Wanted: a screw-in cap that holds and adjusts the pressure-limiting spring of a pump's valve. Distances are from the valve body's end face. The body has an M22 x 1 thread and a seat for an O-ring of 20 x 1.5 mm. Inside, the spring, 16 mm outside and 44.3 long, starts on a 19.5 mm seat 26 mm below the face; the cap must stop that seat after 2 mm of lift. The spring's outer end bears on a sealed disc, 16.4 mm across and 6 thick, which slides in the cap and must be able to back off 4.2 mm. An M6 screw with a locknut pushes the disc from outside. Spring force reaches 1 kN; the oil inside drains to the pump's case and stays within 2 bar. A neighbouring cap, 20.8 mm over its corners, sits on an axis 27.5 mm away, and both must turn with a spanner. The machine works outdoors. Quantity: 6,000 a year.

A cap with spanner flats and everything else round is a job for hexagon bar on a lathe. The neighbour leaves a radius of 27.5 - 10.4 = 17.1 mm. A 28 mm hexagon reaches 16.2 mm at its corners; a 30 mm one would reach 17.3 and foul.

The nose goes 24 mm into the body, so the spring's seat meets it after 2 mm. The bore is 16.5 mm, for spring and disc, with a lead-in for the disc's O-ring. The disc's back lies 24.3 mm outside the face, and the bore ends at 28.5, which gives the 4.2 mm of adjustment. An end wall of 7.5 mm carries the M6 thread and makes the hexagon 36 mm long.

The spring pulls with 1 kN, and oil at 2 bar adds only about 40 N. In the 20 mm neck under the O-ring that is about 10 MPa, which free-cutting steel bears easily. Blackening gives only light protection outdoors, and the cap would rust there, so it is plated with zinc-nickel, 5 µm thick and 6 at most. A thread's pitch diameter changes by four times the plating, here up to 24 µm. The M22 x 1 thread is cut to 6g before plating, which leaves 26 µm, and the M6 thread is tapped to 6G for the same room.

The model, in FreeCAD:

```python
"""Cutoff housing, drawn before its zinc-nickel plating of 0.005 mm."""

import math

import FreeCAD as App
import Part
from FreeCAD import Vector

SMALL_PLUG = (10, 1, 8, 1, 14, 3.5, 5)
LEAD_IN = 30  # degrees, before an O-ring's seat
VALVE_L = 87
CUTOFF_Z = 16
SPOOL_L = 52
SPOOL_LIFT = 2
SEAT_T = 3
SEAT_CONE = 2
DISC_LEAD = 0.4
END_WALL = 7.5
ADJUSTER_D = 6
CUTOFF = dict(x=0, z=CUTOFF_Z, thread=(22, 1, 13.5, 1.5), floor=55, hexagon=28, length=36,
              bore=16.5, seat=19.5, spigot=5, spring=44.3, screw=16, turns=(-4.2, 1.3))  # turned in 1.3 mm, the M6 screw's head meets its locknut, which keeps the pump under 315 bar


def gland(d, pitch, length, cord, *_):
    """Neck diameter, seat diameter and length of the O-ring's room behind a thread: 20 % squeeze."""
    return d - 2 * pitch, d - 2 * pitch + 1.6 * cord, cord + pitch


def seat_x(stage):
    return stage["x"] + SMALL_PLUG[2] + SPOOL_L - SEAT_CONE


def nose_length(stage):
    """A spring housing's nose stops the seat at the end of the spool's lift."""
    return VALVE_L - seat_x(stage) - SEAT_T - SPOOL_LIFT


def turned(*outline):
    """A solid of revolution about z, from (radius, z) corners."""
    points = [Vector(r, 0, z) for r, z in outline]
    face = Part.Face(Part.makePolygon(points + points[:1]))
    return face.revolve(Vector(0, 0, 0), Vector(0, 0, 1), 360)


stage = CUTOFF

(d, pitch, thread, _), (neck, _, neck_l) = stage["thread"], gland(*stage["thread"])
nose, length, flat = nose_length(stage), stage["length"], stage["hexagon"] / 2

corner = flat / math.cos(math.radians(30))
corners = [Vector(corner * math.cos(math.radians(a)), corner * math.sin(math.radians(a)), 0)
           for a in range(0, 360, 60)]
housing = Part.Face(Part.makePolygon(corners + corners[:1])).extrude(Vector(0, 0, length))
housing = housing.common(Part.makeCone(flat + length * math.tan(math.radians(60)), flat - 0.5, length))
housing = housing.fuse(
    turned((0, 0), (neck / 2, 0), (neck / 2, -neck_l), (d / 2, -neck_l), (d / 2, pitch - thread), (neck / 2, -thread),
           (neck / 2, -nose), (0, -nose))).removeSplitter()

bore = stage["bore"] / 2
lead_l = DISC_LEAD / math.tan(math.radians(LEAD_IN))
housing = housing.cut(
    turned((0, -nose), (bore + DISC_LEAD, -nose), (bore, lead_l - nose), (bore, length - END_WALL),
           (ADJUSTER_D / 2, length - END_WALL), (ADJUSTER_D / 2, length), (0, length)))

result = housing.removeSplitter()
Part.show(result)
```
